Cover the live parts of a rover's power board against fingers. Five are needed a year. The board is 46 x 107 mm and lies flat on four posts, with M3 screws at 37 x 98 mm that also hold the cover; measure from the board's middle and top face. A row of plugs, 86 mm long and 15 high, faces the rear long side. The battery's terminal, 25 mm wide and 21 high, faces the right short side. Four blade fuses must be changed with the cover on: at 3.5, 17 and -5 mm forward, all 0.5 mm to the left, and at 5 mm forward, 26 to the right. Relays warm the air inside. Another part stands 30 mm ahead of the board's middle.

Five a year don't pay for a mould, so I print the cover in PA12, which also insulates.

- Outside it is 52 x 113 x 28 mm with 2 mm walls. That leaves 1 mm round the board and 4 mm to the part ahead.
- Four 9 mm bosses reach from the roof to the board, and webs tie them to the end walls. Each screw head sits deep in its boss, only 3 mm above the board, so short screws reach the posts.
- The rear opening is 88 x 16 mm for the plugs, and the right one is 26 x 22 for the battery leads. Both are open at the bottom, so the cover drops over connected leads.
- A slot of 88 x 9 mm high in the front wall lets warm air out.
- Four windows of 6 x 14 mm give access to the fuses. The roof also has a 9 x 54 mm window.

The part in CadQuery (millimetres):

```python
"""Power cover."""

import cadquery as cq

CLEAR = {2: 2.4, 3: 3.4, 4: 4.5, 5: 5.5}  # clearance holes, ISO 273 medium
POWER_HOLES = [(x, y) for x in (-18.5, 18.5) for y in (-49, 49)]
FUSES = dict(left=(3.5, 0.5), right=(17, 0.5), logic=(-5, 0.5), charge=(5, -26))  # mini blade fuses
COVER_W, COVER_L, COVER_H, COVER_CORNER, COVER_EDGE = 52, 113, 28, 5, 1
COVER_WALL, COVER_BOSS, COVER_SEAT, COVER_SINK = 2, 9, 3, 6.2
REAR_GATE = (88, 16)  # width and height of the opening for the plugs
BATTERY_GATE, COVER_VENT, COVER_VENT_Z = (26, 22), (88, 9), 15
PLUG_WINDOW, PLUG_WINDOW_AT, FUSE_WINDOW = (9, 54, 2), (-15, 17), (6, 14, 1)


def pad(w, l, r, z0, z1, centre=(0, 0)):
    return (
        cq.Workplane("XY", origin=(*centre, z0))
        .rect(w, l)
        .extrude(z1 - z0)
        .edges("|Z")
        .fillet(r)
    )


w, l, h, t = COVER_W, COVER_L, COVER_H, COVER_WALL
cover = pad(w, l, COVER_CORNER, 0, h).faces(">Z").edges().chamfer(COVER_EDGE)
cover = cover.cut(pad(w - 2 * t, l - 2 * t, COVER_CORNER - t, 0, h - t))

cover = cover.union(cq.Workplane("XY").pushPoints(POWER_HOLES).circle(COVER_BOSS / 2).extrude(h - t))
for x, y in POWER_HOLES:  # webs from the bosses to the end walls
    wall = y / abs(y) * (l / 2 - t)
    cover = cover.union(
        cq.Workplane("XY").center(x, (y + wall) / 2).rect(2 * t, abs(wall - y)).extrude(h - t)
    )
cover = (
    cover.faces(">Z")
    .workplane(origin=(0, 0, h))
    .pushPoints(POWER_HOLES)
    .cboreHole(CLEAR[3], COVER_SINK, h - COVER_SEAT)
)

wide, high = REAR_GATE
cover = cover.cut(
    cq.Workplane("XY", origin=(-w / 2, 0, 0)).box(t, wide, high, centered=(False, True, False))
)
wide, high = BATTERY_GATE
cover = cover.cut(
    cq.Workplane("XY", origin=(0, -l / 2, 0)).box(wide, t, high, centered=(True, False, False))
)
wide, high = COVER_VENT
cover = cover.cut(
    cq.Workplane("XY", origin=(w / 2 - t, 0, COVER_VENT_Z)).box(t, wide, high, centered=(False, True, False))
)

cover = cover.cut(pad(*PLUG_WINDOW, h - t, h, PLUG_WINDOW_AT))
for place in FUSES.values():
    cover = cover.cut(pad(*FUSE_WINDOW, h - t, h, place))

result = cover
```
